Builders clip test leads to our robot at a row of terminals across its back; this part holds them. Zero is the centre of its underside, x forward, z up.
- Terminals: 18 metal posts in two rows of nine, rows and ways 6.75 mm apart. Heads are 4.4 mm across; the press-in shanks are 2.08 mm across and 2 mm long.
- A circuit board, 61.4 x 11 x 1 mm, is soldered to their tails below with tin-bismuth, which melts at 138 °C.
- Battery holder: supports at z 0, one along the rear edge for y ±7.8, two at the front edge from y 7 to 10.8 each side. Its vertical rear face is at x -6.8, with M2 threads at y ±4.5, z -7.8.
- A switch plate shares those two M2 x 12 screws and takes 1.5 mm of them; 3 mm goes into the holder.
- Motors lie below, from y 12.6 outward, up to z -6.6.

A finger may press an end post with 20 N.

The posts reach out to y 27 but the holder supports only the middle, so the ends are cantilevers. That, more than the posts, shapes the part. We build only 30 robots a year, with one strip each, and it has ribs and hollows, so it is printed in PA12, which also insulates. PA12 melts near 180 °C, so the tails must not be soldered with anything hotter than the tin-bismuth.

The top is 64 x 13.6 mm and 4.2 mm high. Its 2 mm roof grips the shanks in holes of 2 mm, reamed after printing. A 1 mm rim hides the board in the hollow below.

Under 20 N that shallow tray would sag. A web, 2 mm thick, runs along its back, 14.8 mm deep in the middle and tapering to the tray's height at y 29, above the motors. I estimate 18 MPa and 0.4 mm of droop, still to be tested.

The web ends below in a foot, 15.6 mm wide and 7.5 mm thick. With the 1.5 mm plate and 3 mm of thread that uses the screws' 12 mm exactly.

CAD program (FreeCAD, mm):

```python
"""Terminal strip. Hollow below for its board. It stands on the cell holder; a web along its back carries its ends, and the foot on that web is screwed to the holder."""

import FreeCAD as App
import Part
from FreeCAD import Vector

SIDES = (-1, 1)
SLACK = 0.25  # round what goes into a printed hole or slot
LEAD, EDGE = 0.3, 0.2  # lead-in chamfers and broken edges
STRIP_Z = 19
STRIP_L = 64
STRIP_W = 13.6
STRIP_H = 4.2
STRIP_R = 0.6
WAYS = 9
POST_PITCH = 6.75
STRIP_ROOF = 2
STRIP_RIM = 1
SHANK_D = 2
WEB_SPAN, STRIP_WEB_T = 58, 2  # the web that carries the strip's ends
FOOT_W, FOOT_T, FOOT_H, FOOT_R = 15.6, 7.5, 5.6, 1.5
FOOT_SCREW_Y = 4.5
FOOT_SCREW_Z = 11.2
POSTS = [(row * POST_PITCH / 2, (way - (WAYS - 1) / 2) * POST_PITCH) for way in range(WAYS) for row in (-1, 1)]


def rims(part, d, *heights):
    """The circular edges of that diameter at those heights."""
    return [e for e in part.Edges if isinstance(e.Curve, Part.Circle) and abs(2 * e.Curve.Radius - d) < 1e-4 and any(abs(e.Curve.Center.z - z) < 1e-4 for z in heights)]


FOOT_Z = FOOT_SCREW_Z - FOOT_H / 2

back, low, screws = -STRIP_W / 2, FOOT_Z - STRIP_Z, FOOT_SCREW_Z - STRIP_Z

strip = Part.makeBox(STRIP_W, STRIP_L, STRIP_H, Vector(back, -STRIP_L / 2, 0))
strip = strip.makeFillet(STRIP_R, [e for e in strip.Edges if e.BoundBox.ZLength > STRIP_H / 2])
strip = strip.cut(Part.makeBox(STRIP_W - 2 * STRIP_RIM, STRIP_L - 2 * STRIP_RIM, STRIP_H - STRIP_ROOF, Vector(back + STRIP_RIM, -STRIP_L / 2 + STRIP_RIM, 0)))

half = [(FOOT_W / 2, low), (WEB_SPAN / 2, 0), (WEB_SPAN / 2, STRIP_H)]
outline = [Vector(back, y, z) for y, z in half + [(-y, z) for y, z in half[::-1]]]
web = Part.Face(Part.makePolygon(outline + outline[:1])).extrude(Vector(-STRIP_WEB_T, 0, 0))
top_back = [e for e in web.Edges if abs(e.CenterOfMass.z - STRIP_H) < 1e-4 and abs(e.CenterOfMass.x - (back - STRIP_WEB_T)) < 1e-4]
web = web.makeChamfer(STRIP_WEB_T - EDGE, top_back)

foot = Part.makeBox(FOOT_T, FOOT_W, FOOT_H, Vector(back - FOOT_T, -FOOT_W / 2, low))
foot = foot.makeFillet(FOOT_R, [e for e in foot.Edges if e.BoundBox.XLength > FOOT_T / 2])

strip = strip.fuse([web, foot]).removeSplitter()

strip = strip.cut([Part.makeCylinder(SHANK_D / 2, STRIP_H + 2, Vector(x, y, -1)) for x, y in POSTS])
strip = strip.makeChamfer(LEAD, rims(strip, SHANK_D, STRIP_H))

strip = strip.cut([Part.makeCylinder((2 + SLACK) / 2, FOOT_T, Vector(back - FOOT_T, s * FOOT_SCREW_Y, screws), Vector(1, 0, 0)) for s in SIDES])

result = strip
Part.show(result)
```
